Circuit boards sit under the cabins of a meal delivery robot, below service windows with screwed lids. Drinks get spilt above them, so each lid needs a seal.

Everything is centred on the window, which is 150 x 124 mm with 10 mm corners, in a flat metal plate. The lid is a flat aluminium sheet, 186 x 140 mm with 12 mm corners and 2 mm thick. Four countersunk M3 screws hold it, on a pattern of 168 x 90 mm. At the tighter of the two places, only 4 mm lie between the plate and the cabin's floor above, and lid and seal must share them.

The lid comes off for repairs, and the seal should stay behind on the plate. 6,000 a year.

The lid takes 2 mm of the 4 mm, so the squeezed seal must stay well under 2 mm. I use soft closed-cell foam 2 mm thick, which the screws draw down to about 1.3 mm where they stand. That leaves 0.7 mm under the cabin's floor. Midway along the front and back the lid bows up between its screws, which are 168 mm apart: by about 0.4 mm, if the foam presses back with 0.03 N/mm² at 1.3 mm. The foam there is still squeezed by 0.3 mm, and 0.3 mm stay free above the lid. A firm foam, with 0.09 N/mm², would hardly be squeezed there at all, so the order must name the soft grade. Closed cells matter, as open foam would soak up the drink and wick it inward.

The ring fills the whole overlap of lid and plate: 18 mm wide at the sides and 8 mm at the front and back. Its 3.4 mm screw holes fall in the middle of the wide sides, so there is foam all round each screw.

A steel-rule die cuts outline, window and holes in one stroke from self-adhesive sheet. The adhesive face goes on the plate, and the lid lifts off clean.

CAD program (build123d, mm):

```python
"""Lid gasket."""

from build123d import *

SERVICE_WINDOW = (150, 124)
SERVICE_LID = (186, 140)
GASKET_T = 2
CLEAR = {3: 3.4, 3.5: 3.9, 4: 4.5, 5: 5.5, 6: 6.6}
SIDES = (1, -1)


def grid(across, along, at=(0, 0)):
    return [(at[0] + i * across / 2, at[1] + j * along / 2) for j in SIDES for i in SIDES]


LID_SCREWS = grid(168, 90)


def holes(*patterns):
    """Round holes, as (diameter, centres)."""
    with BuildSketch() as sketch:
        for d, centres in patterns:
            with Locations(*centres):
                Circle(d / 2)
    return sketch.sketch


def windows(*boxes):
    """Openings with round corners, as (width, height, centres)."""
    with BuildSketch() as sketch:
        for width, height, centres in boxes:
            with Locations(*centres):
                RectangleRounded(width, height, min(10, width / 3, height / 3))
    return sketch.sketch


with BuildPart() as gasket:
    with BuildSketch():
        RectangleRounded(*SERVICE_LID, 12)
        add([windows((*SERVICE_WINDOW, [(0, 0)])), holes((CLEAR[3], LID_SCREWS))], mode=Mode.SUBTRACT)
    extrude(amount=GASKET_T)

result = gasket.part
```
